A helicopter blade swings on an upright 12 mm bolt in the fork of its grip. This part fills the space between blade and fork, one above and one below, so that the blade can't rock but still folds by hand. The blade's root is 20 mm thick with flat faces, and a 16 mm bush stands 2.7 mm out of each. The fork's slot is 26.1 mm high, and a 35 mm bore along the grip's axis hollows both cheeks; bolt axis and bore axis cross at the middle of the slot. The slot closes 16 mm inboard of the bolt. The bolt's nut draws the cheeks together. A parked blade weighs on the pair with about 8 N m; in flight, with full tanks, lift bends the blade up with some 50 N m at the bolt. No grease, as dust would stick to it. 800 a year.

The space has a flat side and a hollow side, so the part does too. Its face is flat, for the blade to turn on. Its back is a cylinder of 34.9 mm, which lies in the 35 mm hollow; that shape alone stops it from turning with the blade, without a pin or screw. About the grip's own axis the round back gives no hold; there the bush on the bolt holds the blade.

Acetal slides dry on anodised or bare metal and takes up no water to speak of. The parked blade's 8 N m, on a lever of about 20 mm, presses with 400 N. Over half the face, some 300 mm², that is 1.3 MPa. Flight asks for more. A lift of 300 N, 0.82 m out from the bolt, would tilt a free blade up by 0.024 rad before its own pull of 14 kN balanced it. Held at the root, a blade with a bending stiffness of 300 N m² keeps 0.024 × √(300 × 14,000) = 49 N m there. That presses with 2500 N, or about 8 MPa, which acetal still carries, as it yields at some 65 MPa.

It is 30 mm long, 1 mm clear of the slot's end, and 27 mm wide. Thickness runs from 7.4 mm on the crown line to 1 mm at the edges. Blade and pair have 0.1 mm of play in the bore, which the bolt's nut takes up. The 16.5 mm hole clears the bush, so the blade's pull goes into the bolt and never into the plastic. It is milled on end from bar.

CAD program (FreeCAD, mm):

```python
"""Lag washer. Its back lies in the hollow of the fork's cheek; the blade's root turns on its face.
Drawn as the upper one: its face is z = 0, 10 above the middle of the slot, and x runs along the grip."""

import FreeCAD as App
import Part
from FreeCAD import Vector

THRUST_D = 35
ROOT_T = 10
CUFF = (100, 30, 5)
ROOT_R = CUFF[1] / 2
ROOT_HALF = ROOT_T / 2 + CUFF[2]
LAG_WASHER_HOLE = 16.5

washer = Part.makeCylinder((THRUST_D - 0.1) / 2, 2 * ROOT_R, Vector(ROOT_R, 0, -ROOT_HALF), Vector(-1, 0, 0))
washer = washer.common(Part.makeBox(2 * ROOT_R, 27, ROOT_HALF, Vector(-ROOT_R, -13.5, 0)))
washer = washer.cut(Part.makeCylinder(LAG_WASHER_HOLE / 2, ROOT_HALF))

result = washer.removeSplitter()
Part.show(result)
```
